On a desert rover the flat side wall stands on the floor sheet, and dust blows in at the seam. A cover is needed for the seam between one wheel arm and the next.

- Heights are from the floor's upper face. The floor stands out 10 mm beyond the wall's outer face, and the cover must stay within that.
- The wheel arms come out through slots 79 mm wide, at 385 mm pitch. The cover must leave the slots free.
- The wall's lowest screws are 40 mm up, with heads 6.6 mm across that must stay reachable.
- It carries no load but the knocks of small stones.
- It must fit either side of the rover.
- Four a year.

The slots leave 385 − 79 = 306 mm, and the strip fills that length exactly. Its height is my choice: 19 mm gives a wide band for adhesive and still stops almost 18 mm below the screw heads.

It is bonded on, since screws here would only add holes beside the seam. The wall's own screws are 40 mm up, so its bottom edge is loose between them. The strip doubles that edge to 2 mm.

The strip alone would not keep the dust out. It stands on the floor just as the wall does, so its foot leaves a seam of its own, only 1 mm further out. So a 3 mm bead of polyurethane sealant joins its foot to the floor's edge over the whole 306 mm; strip and bead together reach 4 mm out from the wall, within the 10 mm. The bead is laid once the strip is bonded on, and must be cut before the wall or the floor can come off. The model below is the strip alone.

I cut it by laser from 1 mm 5052 sheet, which resists weather without paint and leaves 9 mm of the floor's edge standing out in front, 3 mm of it under the bead. A plain rectangle without holes or bends has no left or right hand.

CAD program (FreeCAD, mm):

```python
"""Side strip, drawn flat: x runs along the wall from the middle of a wheel arm's slot, y is the height, and the floor's upper face lies at y = 286."""

import FreeCAD as App
import Part
from FreeCAD import Vector

FLOOR_Z = 286
WALL_T = 1
FOOT_STRIP_H = 19  # the strip that covers the seam between wall and floor; a bead of sealant, laid on the rover, joins its foot to the floor
AXLE_PITCH = 385
SWING_SLOT_W = 79

corner = Vector(SWING_SLOT_W / 2, FLOOR_Z, 0)
size = (AXLE_PITCH - SWING_SLOT_W, FOOT_STRIP_H)

strip = Part.makeBox(*size, WALL_T, corner)

result = strip
Part.show(result)
```
